Front wall of a humanoid robot's torso, which is an eight-sided box. It comes off to reach the electronics. Heights count from the underside of the torso floor, widths from the middle.

- Decks behind it: M3 threads at heights 3 and 195 mm, at 0 and ±45 mm.
- Side walls: their lips lie behind the slanted front corners, which start 71 mm from the middle and run back at 30° to the front. Five M4 nuts a side, 43 mm along the slant, at heights 14, 76, 138, 200 and 260 mm.
- A badge plate behind the top edge has M4 nuts at ±58 mm, heights 240 and 260 mm.
- A name card, 150 × 80 mm, is glued on at height 89 mm.
- Computers inside give off 60 W, and air must pass.
- The wall keeps the box square while the robot hangs by its shoulders, 600 N a side.
- Yearly need: 20.

A removable wall that also braces the box wants to be one stiff sheet. I cut it by laser from 3 mm 5052, which bends without cracking, and bend it twice by 30°. The front and both slanted corners are then one piece, 271 mm high, and the 50 mm wings cover the side walls' lips.

Six level slots across the front and two upright ones in each wing let air through and save mass, though the name card covers two of the six. The lower four front slots are 23 mm wide and the upper two 19 mm. Evenly spaced, the fifth slot would lie at height 182 mm. At 23 mm, it would cut into the countersinks of the deck screws at 195 mm. Even at 19 mm it would end only 0.05 mm short of them, which no drilling jig can hold, so some would break into the slot. This slot therefore lies 3 mm lower, at height 179 mm, which leaves 3 mm of metal; a width of 23 mm would leave only 1 mm there. The wing slots end 33.5 mm along the slant, before the lips begin.

All screws are countersunk, so the front stays smooth. Their holes are drilled in a jig after bending, which keeps bending errors out of the hole pattern. The lower edge hangs 2 mm below the floor and hides its edge.

CAD program (FreeCAD, mm):

```python
"""Chest plate, in the robot's frame: x forward, y to its left, z up. The underside of the torso floor, from which heights count, lies at z = 968."""

import math
import FreeCAD as App
import Part
from FreeCAD import Vector

CLEARANCE = {2: 2.4, 2.5: 2.9, 3: 3.4, 4: 4.5, 5: 5.5, 6: 6.6}
TORSO_BOTTOM, TORSO_TOP, TORSO_FRONT, CHEST_HALF = 968, 1237, 111, 71
CHEST_T = 3
DECK_T = 6
SKIRT = 2
WING_ANGLE, CHEST_WING, WING_LAP = 30, 50, 14
SHELF_Z = (1098, 1160)
CHEST_SLOTS_Z, CHEST_SLOT = (996, 1034, 1072, 1111, 1147, 1188), (130, 23)  # the fifth, on chest and back, ends 3 mm below the deck screws' countersinks
CHEST_HOLES = [(0, 1228)] + [(y, z) for y in (-61, 61) for z in (1131, 1170)]
WING_SLOTS_Z, WING_SLOT_AT = ((984, 1055), (1116, 1191)), 22
LAP_SCREWS_Z = (982, 1044, 1106, 1168, 1228)
X = Vector(1, 0, 0)


def polar(r, angle):
    return r * math.cos(math.radians(angle)), r * math.sin(math.radians(angle))


def slot(a, b, width, way):
    """A cutter through the sheet, from a face that looks along way; a and b are the centres of its round ends."""
    end = (b - a).normalize() * (width / 2)
    side = end.cross(way)
    edges = [
        Part.LineSegment(a + side, b + side).toShape(),
        Part.Arc(b + side, b + end, b - side).toShape(),
        Part.LineSegment(b - side, a - side).toShape(),
        Part.Arc(a - side, a - end, a + side).toShape(),
    ]
    return Part.Face(Part.Wire(edges)).extrude(way * -CHEST_T)


def holes(points, way, d, countersink=0):
    """Cutters for holes that enter a face that looks along way."""
    cutters = []
    for p in points:
        cutters.append(Part.makeCylinder(d / 2, CHEST_T + 1, p, way * -1))
        if countersink:
            cutters.append(Part.makeCone(countersink / 2, d / 2, (countersink - d) / 2, p, way * -1))
    return cutters


def clear(points, way, m):
    """Clearance holes, with countersink."""
    return holes(points, way, CLEARANCE[m], round(2.24 * m + 0.2, 1))


WING_WAY = Vector(*polar(1, 90 + WING_ANGLE))
WING_OUT = Vector(*polar(1, WING_ANGLE))
CHEST_CORNER = Vector(TORSO_FRONT, CHEST_HALF, 0)


def on_wing(along, depth=0, z=0, y=1):
    """A point of the slanted corner, measured from the chest's bend and inward from its face; y chooses the corner."""
    p = CHEST_CORNER + WING_WAY * along - WING_OUT * depth
    return Vector(p.x, y * p.y, z)


# The section of a bent sheet; bends have an inner radius of CHEST_T
bottom = TORSO_BOTTOM - SKIRT
inner = CHEST_T * math.tan(math.radians(WING_ANGLE / 2))
section = [
    on_wing(CHEST_WING, 0, bottom, -1),
    on_wing(0, 0, bottom, -1),
    on_wing(0, 0, bottom),
    on_wing(CHEST_WING, 0, bottom),
    on_wing(CHEST_WING, CHEST_T, bottom),
    on_wing(inner, CHEST_T, bottom),
    on_wing(inner, CHEST_T, bottom, -1),
    on_wing(CHEST_WING, CHEST_T, bottom, -1),
]
plate = Part.Face(Part.makePolygon(section + section[:1])).extrude(Vector(0, 0, TORSO_TOP - bottom))
for x, r in ((TORSO_FRONT, 2 * CHEST_T), (TORSO_FRONT - CHEST_T, CHEST_T)):
    bends = [e for e in plate.Edges if e.BoundBox.ZLength > 200 and abs(e.CenterOfMass.x - x) < 0.01]
    plate = plate.makeFillet(r, bends)

cutters = []
run = (CHEST_SLOT[0] - CHEST_SLOT[1]) / 2
for z in CHEST_SLOTS_Z:
    cutters.append(slot(Vector(TORSO_FRONT, -run, z), Vector(TORSO_FRONT, run, z), CHEST_SLOT[1] - 4 * (z > 1120), X))

for y in (-1, 1):
    out = Vector(WING_OUT.x, y * WING_OUT.y, 0)
    for low, high in WING_SLOTS_Z:
        cutters.append(slot(on_wing(WING_SLOT_AT, 0, low + 8, y), on_wing(WING_SLOT_AT, 0, high + 8, y), CHEST_SLOT[1], out))
    cutters += clear([on_wing(CHEST_WING - WING_LAP / 2, 0, z, y) for z in LAP_SCREWS_Z], out, 4)

chest_deck_bolts = [Vector(TORSO_FRONT, y, z + DECK_T / 2) for z in (TORSO_BOTTOM, SHELF_Z[1]) for y in (-45, 0, 45)]
badge_foot_bolts = [Vector(TORSO_FRONT, y, z) for y in (-58, 58) for z in (1208, 1228)]
cutters += clear(chest_deck_bolts, X, 3)
cutters += clear(badge_foot_bolts, X, 4)
cutters += holes([Vector(TORSO_FRONT, y, z) for y, z in CHEST_HOLES], X, 3.4)

result = plate.cut(cutters)
Part.show(result)
```
